- Three identical anchors per freezer, 4,500 a year. One holds the door's striker to the cabinet wall; two hold the latch bracket to the door's edge.
- Each lies against the inside of a 1 mm steel skin and is then buried in rigid foam, so nobody can reach it again.
- Each takes two M6 screws at 32 mm centres, through 6.6 mm holes in the skin. The screws reach 7 mm past the skin's inside face.
- Worst load, at the striker: opening against suction pushes 410 N back along the skin, 20 mm outside it. The striker tips about its rear edge, 15 mm from the screws, so the pair is also pulled outward with 410 × 20 / 15 = 547 N.
- Room from the middle of the pair: 39 mm each way along it, 38 mm each way across.
- The striker's screws are loosened and tightened again to set the door.

A 1 mm skin gives an M6 screw a single turn of thread, and a loose nut could not be held once the foam is in. So the thread goes into a plate behind the skin: S235, 6 mm thick, which gives six full turns. The screws reach 7 mm, so they use all of them.

The plate measures 54 × 30 mm. The outward pull of 547 N then spreads over about 1,540 mm² of skin, or 0.36 MPa. It also stays inside the room at all three places, so one part serves them all.

The blank is laser-cut with 4 mm corner radii, then drilled and tapped M6 at 32 mm centres. Plain mild steel is strong enough at this load and taps easily. Zinc plating protects it until it is foamed in. The plate is glued to the skin beforehand, so that the foam cannot shift it off the holes. Both tapped holes are open at the back, and foam would set in their threads, so adhesive tape covers them there before the foam goes in; the screws' ends, which stand 1 mm past the plate, push into the tape and crush the rigid foam behind it, which takes only a few newtons.

The part in build123d (millimetres):

```python
"""Backing plate."""

from build123d import *

UP = (0, 0, 1)
BOTH, CUT = (-1, 1), Mode.SUBTRACT
BACKING, SCREW_PITCH = (54, 30, 6), 32  # tapped plates in the foam


def facing(point, way):
    return Plane(point, z_dir=way).location


def block(xs, ys, zs, mode=Mode.ADD):
    with Locations((sum(xs) / 2, sum(ys) / 2, sum(zs) / 2)):
        Box(*(abs(b - a) for a, b in (xs, ys, zs)), mode=mode)


def about(middle, size):
    return middle - size / 2, middle + size / 2


def rods(d, points, way, length, mode=Mode.ADD):
    with Locations(*[facing(p, way) for p in points]):
        Cylinder(d / 2, length, align=(Align.CENTER, Align.CENTER, Align.MIN), mode=mode)


def holes(d, points, way, depth=6):
    rods(d, points, way, depth, CUT)


with BuildPart() as plate:
    block(about(0, BACKING[0]), about(0, BACKING[1]), (0, BACKING[2]))
    fillet(plate.edges().filter_by(Axis.Z), 4)
    holes(6, [(s * SCREW_PITCH / 2, 0, 0) for s in BOTH], UP, BACKING[2])  # tapped M6; tape at the back keeps the foam out

result = plate.part
```
